Fitters take this cover off to reach the feedback electronics at the back of a servo motor, often with the motor still on the machine. It must keep out cutting fluid to IP65.

It fits a cast cup. From the cup's seam face, 125 across, a spigot of 120.1 stands 7 mm to the rear. The spigot has a groove with a floor of 117 for an O-ring of 2 mm cord. Its end face has four M4 threads, 12 deep, on a 105 circle on the diagonals. Nothing inside stands beyond the spigot's end. Two notches in the seam face take a screwdriver.

The motor's length leaves the cover 28 mm behind the seam. Bonded seals 7 across and 1 thick go under the screw heads. The cover carries no load beyond handling. Yearly need: 3,000.

A thin closed cap with four lugs, 3,000 times a year, is a pressure die casting in A380. Only the sealing bore, the rim and the lugs' ends need turning.

The bore is 120.3. It slips over the spigot with 0.1 mm all round and still squeezes the O-ring by 17%. Behind the chamfered rim the wall is about 2.1 mm at its thinnest; the end wall is 2.8.

Four lugs reach down to the spigot's end and take the screw force there. The rim stops 0.2 short of the seam, so the cover always seats on the lugs and never rocks on its edge.

Each screw seat is 5.5 deep. A 1 mm seal and a 4 mm head then lie 0.5 below the surface. Seats and holes are cored in the die with 3° of draft, so they need no drilling. The outside tapers from 125 to 123 for release.

The part in CadQuery (millimetres):

```python
"""Feedback cover. Z runs to the rear on the cover's axis; the cup's seam face lies at Z = 372, not at 0."""

from math import radians, tan
import cadquery as cq

CAST_DRAFT = 2
DIE_STOCK = 0.6
PIN_DRAFT = 3
BORE_D = 120
LEAD_IN = 0.6
SPIGOT_L = 7
COVER_BORE = 120.3
SEAM_Z = 372
COVER_END_Z = 400
SEAM_D, SEAM_GAP, COVER_R = 125, 0.2, 3
COVER_T = 2.8
CUP_END_Z = SEAM_Z + SPIGOT_L
COVER_PCD = 105
COVER_THREAD = 4
COVER_LUG_W = 9
COVER_SEAT_D = 8
COVER_SEAT_DEPTH = 5.5
DIAGONALS = (45, 135, 225, 315)
CLEAR = {2.5: 2.8, 3: 3.4, 4: 4.5, 6: 6.6}


def lean(height, draft=CAST_DRAFT):
    return height * tan(radians(draft))


def turned(*corners):
    """A solid turned about Z from a closed outline through corners (r, z)."""
    return cq.Workplane("XZ").polyline(corners).close().revolve(360, (0, 0, 0), (0, 1, 0))


def on_diagonals(shape):
    """Copies of a shape on the screw circle, with its X axis pointing outward."""
    return (
        cq.Workplane("XY")
        .polarArray(COVER_PCD / 2, DIAGONALS[0], 360, len(DIAGONALS))
        .eachpoint(lambda loc: shape.moved(loc))
    )


def screw_lug(width, root_z, top_z, draft):
    """A lug for a cover screw: round toward the axis, and running out into the wall along X."""
    reach = (BORE_D - COVER_PCD) / 2
    sections = []
    for z, half in ((root_z, width / 2 + lean(abs(top_z - root_z), draft)), (top_z, width / 2)):
        sections.append(
            cq.Workplane("XY", origin=(0, 0, z))
            .moveTo(0, half)
            .threePointArc((-half, 0), (0, -half))
            .lineTo(reach, -half)
            .lineTo(reach, half)
            .close()
            .val()
        )
    return cq.Solid.makeLoft(sections)


def cover_casting():
    rim, floor = SEAM_Z + SEAM_GAP - DIE_STOCK, COVER_END_Z - COVER_T
    mouth, lug = COVER_BORE / 2 - DIE_STOCK, CUP_END_Z - DIE_STOCK
    pin = COVER_END_Z - COVER_SEAT_DEPTH - lug
    seat_z = COVER_END_Z - COVER_SEAT_DEPTH
    casting = (
        turned((0, COVER_END_Z), (SEAM_D / 2 - lean(COVER_END_Z - rim), COVER_END_Z), (SEAM_D / 2, rim), (mouth, rim),
               (mouth - lean(floor - rim), floor), (0, floor))
        .edges("%CIRCLE").edges(cq.selectors.NearestToPointSelector((0, 0, floor))).fillet(1.5)
        .faces(">Z").edges("%CIRCLE").fillet(COVER_R)
    )
    casting = casting.union(on_diagonals(screw_lug(COVER_LUG_W + 2, floor + 1, lug, CAST_DRAFT)))
    # cored seats and holes for the screws
    core = turned((0, COVER_END_Z), (COVER_SEAT_D / 2 + lean(COVER_SEAT_DEPTH, PIN_DRAFT), COVER_END_Z), (COVER_SEAT_D / 2, seat_z),
                  (CLEAR[COVER_THREAD] / 2, seat_z), (CLEAR[COVER_THREAD] / 2 + lean(pin, PIN_DRAFT), lug), (0, lug))
    return casting.cut(on_diagonals(core.val()))


r, rim = COVER_BORE / 2, SEAM_Z + SEAM_GAP
cover = cover_casting().cut(
    turned((0, CUP_END_Z), (r, CUP_END_Z), (r, rim + 2 * LEAD_IN), (r + LEAD_IN, rim), (SEAM_D / 2 - LEAD_IN, rim), (SEAM_D / 2 + LEAD_IN, rim + 2 * LEAD_IN),
           (SEAM_D, rim), (SEAM_D, rim - 5), (0, rim - 5))
)

result = cover
```
